Each current brush under a welding turntable sits in a tubular insulating holder with its spring below it. A screwed cap closes the holder's lower end; 240 a year.

The holder's end face is 44 mm across, with an M36 x 1.5 thread 16 mm deep. The spring is 24 mm outside and 20.4 inside, and must stay centred on the cap. The brush's lead, with a cable lug 17 mm wide already crimped on, has to thread through spring and cap. The holder's end lies flush in a 45 mm hole in the cradle's underside, so keep the cap within 44 mm.

The cap carries the spring's push, some tens of newtons. It lies next to earthed steel and a live lead at welding voltage, and it must not conduct. Fitters reach it only from below, in a tight space, to change brushes.

An insulator that holds a thread and stands some heat is wanted, in numbers too small for a mould. Phenolic laminate rod, turned and threaded, fits that.

A 20 mm hole runs right through, so the 17 mm lug passes. Round it, a cup 25 mm across and 3 deep centres the 24 mm spring. The wall between cup and thread root is still about 4.5 mm.

The M36 x 1.5 thread ends 14 mm above the head, inside the holder's 16, so the head seats before the thread runs out. A 3 mm neck of 33.5 mm diameter, below the thread's root, gives the threading tool its run-out.

The head is 40 mm across and 10 high, and bears on the holder's end. No spanner fits round it in the tight space, so two 4 mm holes, 30 mm apart and 5 deep, take a pin spanner from below.

The model, in CadQuery:

```python
"""Brush cap. Its head bears on the holder's tail with z = 0; the spring stands in its cup."""

import cadquery as cq

LEAD_IN = 1
PLUG_D, PLUG_L, PLUG_HEAD, PLUG_HEAD_T, PLUG_NECK, PLUG_NECK_L, PLUG_CUP, PLUG_CUP_DEPTH, LEAD_HOLE = 36, 14, 40, 10, 33.5, 3, 25, 3, 20
PLUG_PIN, PLUG_PINS, PLUG_PIN_DEPTH = 4, 30, 5  # for a pin spanner
SIDES = (-1, 1)

cap = (
    cq.Workplane("XY", origin=(0, 0, -PLUG_HEAD_T))
    .circle(PLUG_HEAD / 2)
    .extrude(PLUG_HEAD_T)
    .faces(">Z")
    .workplane()
    .circle(PLUG_NECK / 2)
    .extrude(PLUG_NECK_L)
    .faces(">Z")
    .workplane()
    .circle(PLUG_D / 2)
    .extrude(PLUG_L - PLUG_NECK_L)
    .faces(">Z")
    .edges()
    .chamfer(LEAD_IN)
    .faces(">Z")
    .workplane()
    .cboreHole(LEAD_HOLE, PLUG_CUP, PLUG_CUP_DEPTH)
    .faces("<Z")
    .workplane()
    .pushPoints([(s * PLUG_PINS / 2, 0) for s in SIDES])
    .hole(PLUG_PIN, PLUG_PIN_DEPTH)
)

result = cap
```
